A drone's power board and two bus bars are cast in resin on the bench, then fitted as one module. This part is the tub that they are cast in. Datum: its centre, on the tray.

- Board: 88 × 64 × 1.6 mm, with 3.2 mm holes at x −81.5 and −0.5, y ±28.
- Bars: 67 × 26 × 3 mm, centred at x 51.5, y ±14.5, with 3.2 mm holes at x 38 and 80, y ±23.
- Board and bars are held in place until the resin sets, with at least 3 mm of it beneath them. It reaches 11 mm above their undersides.
- Tray holes for M4: x ±93, y ±23. Posts stand 100 mm either side of the centre, with 1.2 mm radii round their feet.
- Live at 51.8 V: no metal may pass from inside to outside, and resin must not leak.
- Must not feed a fire.
- Module 0.4 kg, 3 g landings.
- 500 a year.

Liquid resin and live copper both call for a tub with no hole in it. It is injection moulded, open side up, in flame-retardant glass-filled nylon.

Inside it measures 172 × 68 mm at the floor and is 15.5 mm deep, so the resin stops 1 mm below the rim. The floor is 2.5 mm thick. The walls are 2 mm at the floor and about 1.65 mm at the rim, with 0.6° of draft on each face.

Ten small posts lift board and bars 3.5 mm for the resin to flow under. Eight of them carry 2.8 mm pegs for the 3.2 mm holes. That loose fit is enough, since the pegs only hold position until the resin sets. The other two support the bars near their inner edges.

The fixing screws stay outside the walls, in four ears with 4.5 mm holes. The ears end 98.5 mm from the centre, 1.5 mm short of the tray's posts and 0.3 mm short of the radii round their feet. The screws' play of 0.5 mm can take an ear 0.2 mm onto a radius, which lifts it by less than 0.02 mm. A 3 g landing loads all four together with only 12 N.

The model, in CadQuery:

```python
"""Power case. A tub with four ears; nothing pierces its floor or its walls.

The origin is the drone's: the case's centre, on the tray, is at (0, 339, 385).
"""

import cadquery as cq

TRAY_FLOOR = 385
WALL_ROOT, RIB_ROOT = 1.2, 0.6  # radii at the feet of the walls, and of the small posts
CASE_Y = 339
CASE_ROOM = (86, 34)
CASE_WALL = 2
CASE_FLOOR = 387.5
CASE_TOP = 403
BOSS_TOP = 391
CASE_SCREW_X, CASE_SCREW_Y, CASE_EAR, CASE_CORNER = 93, 23, 5.5, 2
PEG_HOLE, PEG_PLAY = 3.2, 0.4  # the pegs only keep board and bars in place until the resin has set
BOARD_AT = (-41, CASE_Y)
BOARD_HOLES = (40.5, 28)
BUS_SIZE = (67, 26, 3.04)

BUS_PEGS = [(38, 23), (80, 23)]
BUS_REST = (61, 7)
BOARD_T = 1.6
CASE_PEGS = [*((BOARD_AT[0] + x, CASE_Y + s * BOARD_HOLES[1], BOARD_T) for x in (BOARD_HOLES[0], -BOARD_HOLES[0]) for s in (1, -1)),
             *((x, CASE_Y + s * y, BUS_SIZE[2]) for x, y in BUS_PEGS for s in (1, -1)), *((BUS_REST[0], CASE_Y + s * BUS_REST[1], 0) for s in (1, -1))]  # x, y, length


def case_room(top):
    """What is free inside the case, up to that height."""
    half, deep = CASE_ROOM
    room = (
        cq.Workplane("XY", origin=(0, CASE_Y, CASE_FLOOR))
        .placeSketch(cq.Sketch().rect(2 * half, 2 * deep).vertices().fillet(CASE_CORNER))
        .extrude(top - CASE_FLOOR, taper=-0.6)
        .faces("<Z").edges().fillet(WALL_ROOT)
    )
    for x, y, _ in CASE_PEGS:
        room = room.cut(cq.Solid.makeCone((PEG_HOLE + 1.4) / 2, (PEG_HOLE + 1.2) / 2, BOSS_TOP - CASE_FLOOR, cq.Vector(x, y, CASE_FLOOR)))
    room = room.faces("<Z").edges(cq.selectors.RadiusNthSelector(-1)).fillet(RIB_ROOT)
    for x, y, length in CASE_PEGS:
        if length:
            room = room.cut(cq.Solid.makeCone((PEG_HOLE - PEG_PLAY) / 2, (PEG_HOLE - PEG_PLAY - 0.1) / 2, length, cq.Vector(x, y, BOSS_TOP)))
    return room


half, deep = (size + CASE_WALL for size in CASE_ROOM)
tub = (
    cq.Workplane("XY", origin=(0, CASE_Y, TRAY_FLOOR))
    .placeSketch(cq.Sketch().rect(2 * half, 2 * deep).vertices().fillet(CASE_CORNER + CASE_WALL))
    .extrude(CASE_TOP - TRAY_FLOOR, taper=0.6)
)
ears = (
    cq.Workplane("XY", origin=(0, CASE_Y, TRAY_FLOOR))
    .pushPoints([(0, CASE_SCREW_Y), (0, -CASE_SCREW_Y)])
    .slot2D(2 * CASE_SCREW_X + 2 * CASE_EAR, 2 * CASE_EAR)
    .rarray(2 * CASE_SCREW_X, 2 * CASE_SCREW_Y, 2, 2)
    .circle(2.25)
    .extrude(CASE_FLOOR - TRAY_FLOOR)
)

# the inside corners between the ears and the tub's walls
result = (
    tub.union(ears)
    .edges()
    .filter(lambda e: abs(abs(e.Center().x) - half) < 0.5 and TRAY_FLOOR + 1 < e.Center().z < CASE_FLOOR + 0.5)
    .fillet(WALL_ROOT)
    .cut(case_room(CASE_TOP))
)
```
